The outer tube of a robot's telescopic tool shaft needs a head that holds the nut of a ball spline. Take the tube's upper end as zero: the tube is 20 mm outside and 17 inside. A 2 mm stop ring lies under the nut, which is 24 mm in diameter and reaches from +4 to +40. A 3 × 3 × 16 key in its side passes 14 N m. A cap with an M28 × 1 thread, 8 mm long, holds the nut down from above. Grease must get to a hole in the nut at +18, opposite the key. The key has to line up with a fork at the tube's far end, or the tool turns unevenly. Jets and foam reach the outside every day. Fifty are made a year.

Two things matter: the nut must sit true to the tube, and its key true to the far fork. Welding would spoil both. So the sleeve is turned from stainless 316, welded on, and only then are the 24 mm seat and the keyway cut, with that fork as datum.

The tube enters a 20.2 mm socket, 15 deep, whose 22 mm nose keeps the welded end slim. A cone leads from there to the 32 mm body, so no broad ledge faces down.

The body has 4 mm of wall round the nut and 2.6 behind the 1.4 mm deep keyway. The keyway starts from a turned groove, which gives the cutter somewhere to run out. A relief at the foot of the M28 thread does the same for the thread.

An M6 hole at +18, opposite the keyway, takes a grease nipple. On the bare round the nipple's head, 7 mm across flats, would stand up to 0.5 mm clear at its sides, where foam and dirt lodge. So the hole has a spot face 9 mm across and 0.7 deep, which leaves 3.3 mm of wall. The nipple is fitted on a 0.5 mm sealing washer as wide as that face, so the recess left round the head is at most 0.2 deep. The washer also keeps the nipple's 3.5 mm thread 0.3 off the nut.

The part in CadQuery (millimetres):

```python
"""Guide sleeve. z runs up the tube from the pivot of the lower fork, at its far end; the tube's upper end, the brief's zero, is at z = 504."""

import cadquery as cq

LEAD = 0.5  # lead-in chamfer
WELD_GAP = 0.2  # on diameter, between the tube and its socket
TUBE_D, TUBE_WALL, TUBE_END = 20, 1.5, 504
GUIDE_D, GUIDE_NOSE_D, GUIDE_Z = 32, 22, (489, 497, 506, 552)  # foot, start and end of the cone, top
NIPPLE_Z = 522
GUIDE_THREAD = 28
GUIDE_RELIEF_L = 2
TORQUE_BUSH_D = 24
TORQUE_BUSH_Z = (508, 544)
SPLINE_KEY = (3, 16)
KEYWAY_DEPTH = 1.4
CHIP_GROOVE_Z = (511, 514)
STOP_RING_T = 2
NIPPLE = (6, 3.5, 7, 3)  # thread, its length, across flats, head
NIPPLE_FACE_D, NIPPLE_FACE_DEPTH = 9, 0.7  # spot face for the nipple's 0.5 sealing washer
TUBE_BORE = TUBE_D - 2 * TUBE_WALL
GUIDE_RELIEF_D = GUIDE_THREAD + 0.4
GUIDE_FLOOR, GUIDE_THREAD_FLOOR = TORQUE_BUSH_Z[0] - STOP_RING_T, TORQUE_BUSH_Z[1] - GUIDE_RELIEF_L / 2
KEYWAY_R = TORQUE_BUSH_D / 2 + KEYWAY_DEPTH
TOP_CHAMFER = 0.8


def turned(points):
    """A turned piece, from half its section as (radius, z)."""
    return cq.Workplane("XZ").polyline(points).close().revolve(360, (0, 0, 0), (0, 1, 0))


def ring(bore, outside, z0, z1):
    return turned([(bore / 2, z0), (outside / 2, z0), (outside / 2, z1), (bore / 2, z1)])


foot, neck, shoulder, top = GUIDE_Z
socket, seat, throat = (TUBE_D + WELD_GAP) / 2, TORQUE_BUSH_D / 2, TUBE_BORE / 2

sleeve = turned([
    (socket, foot),
    (GUIDE_NOSE_D / 2, foot),
    (GUIDE_NOSE_D / 2, neck),
    (GUIDE_D / 2, shoulder),
    (GUIDE_D / 2, top - TOP_CHAMFER),
    (GUIDE_D / 2 - TOP_CHAMFER, top),
    (GUIDE_THREAD / 2, top),
    (GUIDE_THREAD / 2, GUIDE_THREAD_FLOOR),
    (seat + LEAD, GUIDE_THREAD_FLOOR),
    (seat, GUIDE_THREAD_FLOOR - LEAD),
    (seat, GUIDE_FLOOR),
    (throat, GUIDE_FLOOR),
    (throat, TUBE_END),
    (socket, TUBE_END),
])
sleeve = sleeve.cut(ring(TORQUE_BUSH_D, GUIDE_RELIEF_D, GUIDE_THREAD_FLOOR, GUIDE_THREAD_FLOOR + GUIDE_RELIEF_L))
sleeve = sleeve.cut(ring(TUBE_BORE, 2 * KEYWAY_R + LEAD, *CHIP_GROOVE_Z))

# the keyway lies in the plane of the lower fork
keyway = cq.Workplane("XY", origin=(0, 0, CHIP_GROOVE_Z[1])).box(
    KEYWAY_R, SPLINE_KEY[0], GUIDE_THREAD_FLOOR - CHIP_GROOVE_Z[1], centered=(False, True, False)
)
sleeve = sleeve.cut(keyway)

nipple_plane = cq.Workplane("YZ", origin=(-GUIDE_D / 2, 0, NIPPLE_Z))
sleeve = sleeve.cut(nipple_plane.circle(NIPPLE_FACE_D / 2).extrude(NIPPLE_FACE_DEPTH, combine=False))
sleeve = sleeve.cut(nipple_plane.circle(NIPPLE[0] / 2).extrude(GUIDE_D / 2, combine=False))

result = sleeve
```
